This is the left half of a litter grabber's pistol handle, joined to a right half on the mid-plane. Measured from the seam behind the barrel's nose, on the shaft's axis, x rearward and y up, it holds a 13 mm square tube that ends at x = 15 and has 6 mm cross holes at x = -11 and 8, a 4 × 16 mm trigger pin across (63, -6), and a pulley block's 9 × 3.6 mm lug at (31.9, 4.3), 4.2 to 7.4 mm off the mid-plane; a sleeve, 16.8 mm square inside narrowing to 16.3 mm at 22 mm depth, covers the nose, a 12 mm wide trigger arm swings out below, and a 1.3 mm soft pad is moulded over the handle's back. The jaws carry 10 N, 640 mm ahead of the seam, while fingers press 50 N, 45 mm below the pin; it works in rain, and 200,000 a year are needed.

The neck, where the handle leaves the barrel about 95 mm behind the seam, sees 10 × 0.735 = 7.4 N m from the weight and some 2.3 N m from the squeeze. The general wall is 2.5 mm. At the neck it is 3.5 mm, so 2.5 mm remains under the pad's 1 mm recess, and a 1.6 mm rib ties the barrel's top to the handle's back.

Injection-moulded ABS is tough, stands rain and takes the soft pad in a second moulding. The tube's seat is 6.48 mm deep for a half-height of 6.5 mm, so the screws nip the tube. Two 5.8 mm bosses enter its cross holes and also hold it lengthways.

Eight tongues and three more screw bosses plug into the right half, which makes both bend sideways as one. The trigger pin lies in a blind 4.2 mm hole, so the closed shells keep it in without a clip.

The model, in FreeCAD:

```python
"""Left grip shell."""

import math
import FreeCAD as App
import Part
from FreeCAD import Vector

DRAFT, PIN_DRAFT, SHUT_OFF = 1, 0.6, 3  # degrees: on walls, on pins and in seats, and where a mould's halves shut on each other
WALL, PLAY = 2, 0.2
ROUND_OVER = [(1 - (1 - k / 14) ** 2, (k / 14) ** 3) for k in range(15)]  # an edge: share of the height, share of the way from rim to flat side
PIVOT_PIN_D = 4
PIVOT_PIN_L = 16
PIN_END_PLAY = 0.6
SCREW_L = 13
PILOT_D = 2.3
BOSS_D = 5.8
ROPE_Y = 4.3
TUBE, TUBE_R = 13, 3
TUBE_WALL = 1.2
BOSS_MEET = 5
SEAT_PLAY, SEAT_NIP = 0.1, 0.07  # a shell's seat is a little wider than the tube and a little shallower, so that the screws clamp it
GRIP_EDGE = [(0, -10, 0, -4.5), (30, -10, 30, -4.5), (60, -10, 60, -4.5), (77, -11, 81, -6.5), (86, -19, 91, -16.5), (93.5, -36, 101, -34),
             (102.5, -57, 112, -54), (110.5, -76, 120, -73), (114.5, -87.5, 123, -84), (121, -91.5, 126.5, -87), (135, -92, 136, -87.5),
             (155, -91, 150, -87.5), (166.5, -89, 156.5, -86), (169.5, -85, 158, -84.5), (166, -80.5, 156, -83), (159, -77, 149, -80.5),
             (153, -70.5, 142, -75), (144.5, -58, 131, -63), (128, -39, 114, -45), (112.5, -24, 101, -26), (106, -14, 95.5, -12),
             (108, -7.5, 96, -4.5), (114, -4, 97.5, -2), (117, 0, 98, -0.5), (113, 3.5, 96.5, 0.5), (102, 6, 90, 1.5), (82, 8.5, 75, 3),
             (57, 10, 55, 4.5), (28, 10.3, 28, 4.5), (0, 10, 0, 4.5)]
PAD_EDGE = [(122, 1), (105, -1), (93, -4), (88.5, -9), (92.5, -17), (103, -29), (114, -42), (122, -57), (130, -74), (139, -83.5), (150, -86.5), (162, -87), (175, -85)]
GRIP_HALF = 10
GRIP_SWELL = (0, -0.03)
GRIP_WALL = 2.5
PAD_SUNK = 1
SPIGOT, SPIGOT_R, SPIGOT_L, GRIP_TUBE_X = 16.2, 4.2, 21.5, 15
FERRULE_SCREW_X = -11
BARREL_SCREW_X = 8
TONGUE_XS, TONGUE_Y, TONGUE, TONGUE_H = (-16, -7, 4, 11), 7.35, (4, 1.3), 2.5
GRIP_SCREWS, SCREW_Z, REGISTER_H = [(80, -0.5), (105.5, -41), (125, -81)], -5.5, 3
TRIGGER_AT, TRIGGER_BOSS_D = (63, -6), 8.8
TRIGGER_SLOT, SLOT_END_R = [(17.5, -20), (77, -20), (86.5, -11), (80, -4.5), (17.5, -4.5)], 3
NECK, NECK_RAMP = [(62, -1), (62, -35), (130, -35), (130, -1)], 20  # here the wall is thicker by the pad's recess
NECK_RIB_AT, NECK_RIB_ANGLE, NECK_RIB = (95, -6), -50, (44, 1.6)  # ties the barrel's top to the grip's back
PULLEY_X = 29.5
PITCH_R = 7
BLOCK_HALF = 4.2
LUG_AT, LUG, LUG_Z, LUG_WALL = (2.4, 7), (9, 3.6), 7.4, 1.7
ARM_HALF = 6
HUB_HALF = 3.5
BORE, BORE_R = TUBE - 2 * TUBE_WALL, TUBE_R - TUBE_WALL
PULLEY_AT, PIVOT_HOLE_D = (PULLEY_X, ROPE_Y - PITCH_R), PIVOT_PIN_D + PLAY
LUG_IN_GRIP = (PULLEY_AT[0] + LUG_AT[0], PULLEY_AT[1] + LUG_AT[1])
LEAN, PIN_LEAN, SHUT_LEAN = (math.tan(math.radians(angle)) for angle in (DRAFT, PIN_DRAFT, SHUT_OFF))
UP = Vector(0, 0, 1)


def polygon(points):
    """A flat face with these corners."""
    points = [Vector(*p) for p in points]
    return Part.Face(Part.makePolygon(points + points[:1]))


def grip_body(inset):
    """A flowing solid on Z = 0, from its rim up to its flat side. The rows are a spline; a line closes it, counter-clockwise."""
    rim, flat = ([Vector(*row[k:k + 2], 0) for row in GRIP_EDGE] for k in (0, 2))
    ways = [(b - a).normalize() for a, b in zip(rim[-1:] + rim, rim + rim[:1])]
    inward = [UP.cross(a + b) / (1 + a.dot(b)) for a, b in zip(ways, ways[1:])]
    knots = [0.0]
    for a, b in zip(rim, rim[1:]):
        knots.append(knots[-1] + (b - a).Length ** 0.5)
    sections = []
    for rise, share in ROUND_OVER:
        points = [(r + n * inset) * (1 - share) + f * share + n * (rise * GRIP_HALF * LEAN) for r, f, n in zip(rim, flat, inward)]
        points = [Vector(p.x, p.y, rise * (GRIP_HALF - inset + p.dot(Vector(*GRIP_SWELL, 0)))) for p in points]
        curve = Part.BSplineCurve()
        curve.interpolate(Points=points, Parameters=knots)
        sections.append(Part.Wire([curve.toShape(), Part.LineSegment(points[-1], points[0]).toShape()]))
    return Part.makeLoft(sections, True, False, False, 8)


def post(points, d, z0, z1, draft=DRAFT):
    """A round post or pocket from z0 that narrows toward z1, at each point."""
    height = abs(z1 - z0)
    end_r = d / 2 - height * math.tan(math.radians(draft))
    way = Vector(0, 0, 1 if z1 > z0 else -1)
    return Part.makeCompound([Part.makeCone(d / 2, end_r, height, Vector(x, y, z0), way) for x, y in points])


def cored(points, d, mouth_z, floor_z):
    """A deep hole as a mould's pin leaves it: d at half its depth."""
    return post(points, d + abs(floor_z - mouth_z) * PIN_LEAN, mouth_z, floor_z, PIN_DRAFT)


def drafted(outline, z0, z1, draft):
    """A straight-sided block from z0 that narrows toward z1. The outline is convex and runs counter-clockwise."""
    corners = [Vector(x, y, z0) for x, y in outline]
    rise = UP * (z1 - z0)
    shift = abs(z1 - z0) * math.tan(math.radians(draft))
    block = polygon(corners).extrude(rise)
    for a, b in zip(corners, corners[1:] + corners[:1]):
        way = (b - a).normalize()
        inward = UP.cross(way)
        foot = a - way
        # a wedge, longer and taller than the side that it trims
        wedge = polygon([foot, foot + (rise + inward * shift) * 2, foot + rise * 2 - inward])
        block = block.cut(wedge.extrude(b - a + way * 2))
    return block.Solids[0]


def rectangle(x, y, length, width):
    """Corners of a rectangle around a point, counter-clockwise."""
    return [(x + i * length / 2, y + j * width / 2) for i, j in ((-1, -1), (1, -1), (1, 1), (-1, 1))]


def oblong(at, length, d, z0, z1):
    """A round-ended block along X from z0 that narrows toward z1."""
    r0, r1 = d / 2, d / 2 - abs(z1 - z0) * LEAN
    x = (length - d) / 2
    middle = polygon([(-x, -r0, z0), (-x, r0, z0), (-x, r1, z1), (-x, -r1, z1)]).extrude(Vector(2 * x, 0, 0))
    end = polygon([(x, 0, z0), (x, -r0, z0), (x, -r1, z1), (x, 0, z1)]).revolve(Vector(x, 0, 0), UP, 180)
    other_end = end.rotated(Vector(0, 0, 0), UP, 180)
    return middle.multiFuse([end, other_end]).removeSplitter().translated(Vector(*at, 0))


def square_half(size, radius, x0, x1, end_lean=LEAN):
    """Half of a round-cornered square bar along X, on Z = 0, with draft."""
    half = size / 2
    ends = polygon([
        (x0, -size, 0),
        (x1, -size, 0),
        (x1 - size * end_lean, -size, size),
        (x0 + size * end_lean, -size, size),
    ]).extrude(Vector(0, 2 * size, 0))
    bar = polygon([
        (x0 - 1, -half, 0),
        (x0 - 1, half, 0),
        (x0 - 1, half - half * LEAN, half),
        (x0 - 1, -half + half * LEAN, half),
    ]).extrude(Vector(x1 - x0 + 2, 0, 0))
    corners = [e for e in bar.Edges if e.BoundBox.ZMin > half - 0.01 and e.BoundBox.YLength < 0.01]
    return bar.makeFillet(radius, corners).common(ends)


# Half of the grip, solid, with the pad's recess and the spigot for the ferrule
pad_points = [Vector(x, y, 0) for x, y in PAD_EDGE]
pad_curve = Part.BSplineCurve()
pad_curve.interpolate(pad_points)
pad_corner = Vector(PAD_EDGE[-1][0], PAD_EDGE[0][1], 0)
pad_outline = Part.Wire([
    pad_curve.toShape(),
    Part.LineSegment(pad_points[-1], pad_corner).toShape(),
    Part.LineSegment(pad_corner, pad_points[0]).toShape(),
])
pad_zone = Part.Face(pad_outline).extrude(Vector(0, 0, 2 * GRIP_HALF))
grip_outside = (
    grip_body(0)
    .cut(pad_zone.cut(grip_body(PAD_SUNK)))
    .fuse(square_half(SPIGOT, SPIGOT_R, -SPIGOT_L, 1, SHUT_LEAN))
)

top = GRIP_HALF + 3

# all that the jaws hold bends the grip here: a full wall under the pad, and a rib across the hollow tail
neck_rib = (
    drafted(rectangle(0, 0, *NECK_RIB), GRIP_HALF, 0, PIN_DRAFT)
    .rotated(Vector(0, 0, 0), UP, NECK_RIB_ANGLE)
    .translated(Vector(*NECK_RIB_AT, 0))
)
neck = (
    drafted(NECK, GRIP_HALF, 0, NECK_RAMP)
    .cut(grip_body(GRIP_WALL + PAD_SUNK))
    .fuse(neck_rib)
)

# for the trigger; its end is rounded into the side wall
slot = drafted(TRIGGER_SLOT, 0, ARM_HALF + PLAY, DRAFT)
slot_top_edges = [e for e in slot.Edges if e.BoundBox.ZMin > ARM_HALF]
slot_end = sorted(slot_top_edges, key=lambda e: e.CenterOfMass.x)[-2]
slot = slot.makeFillet(SLOT_END_R, [slot_end])

room_end = GRIP_TUBE_X + WALL
barrel_end = polygon([
    (-top, -top, -top),
    (room_end - top * LEAN, -top, -top),
    (room_end + top * LEAN, -top, top),
    (-top, -top, top),
]).extrude(Vector(0, 2 * top, 0))
# holds a lug of the pulley block, and stops the trigger at rest
lug_boss = oblong(LUG_IN_GRIP, *(size + 2 * LUG_WALL for size in LUG), top, BLOCK_HALF + PLAY)
room = (
    grip_body(GRIP_WALL)
    .cut(neck)
    .fuse(slot)
    .cut(barrel_end)
    .cut(post(GRIP_SCREWS, BOSS_D + 0.6, top, 0))
    .cut(lug_boss)
    .cut(post([TRIGGER_AT], TRIGGER_BOSS_D, top, HUB_HALF + PLAY))
)

tube_seat = square_half(TUBE + SEAT_PLAY, TUBE_R, -SPIGOT_L - 1, GRIP_TUBE_X + PLAY).translated(Vector(0, 0, -SEAT_NIP))
tube_screws = [(FERRULE_SCREW_X, 0), (BARREL_SCREW_X, 0)]
lug_pocket = oblong(LUG_IN_GRIP, *(size + PLAY for size in LUG), BLOCK_HALF, LUG_Z + PLAY)
# Tongues above and below the tube, and the left screw bosses, plug into the right shell: the halves bend sideways as one
tongues = Part.makeCompound([
    drafted(rectangle(x, y, *TONGUE), 0, -TONGUE_H, SHUT_OFF)
    for x in TONGUE_XS for y in (TONGUE_Y, -TONGUE_Y)
])

result = (
    grip_outside
    .cut(room)
    .cut(tube_seat)
    .cut(square_half(BORE, BORE_R, 0, GRIP_TUBE_X + 2 * WALL))
    # Bosses that hold a tube by its cross holes: the left ones are long and take the screws
    .fuse(post(tube_screws, BOSS_D, TUBE / 2 + 0.5, -BOSS_MEET))
    .cut(cored(tube_screws, PILOT_D, -BOSS_MEET, TUBE / 2 - PLAY))
    .cut(cored([TRIGGER_AT], PIVOT_HOLE_D, 0, (PIVOT_PIN_L + PIN_END_PLAY) / 2))
    .cut(lug_pocket)
    .fuse(tongues)
    .fuse(post(GRIP_SCREWS, BOSS_D, 0, -REGISTER_H))
    .cut(cored(GRIP_SCREWS, PILOT_D, -REGISTER_H, SCREW_L + SCREW_Z + 0.7))
    .removeSplitter()
)
Part.show(result)
```
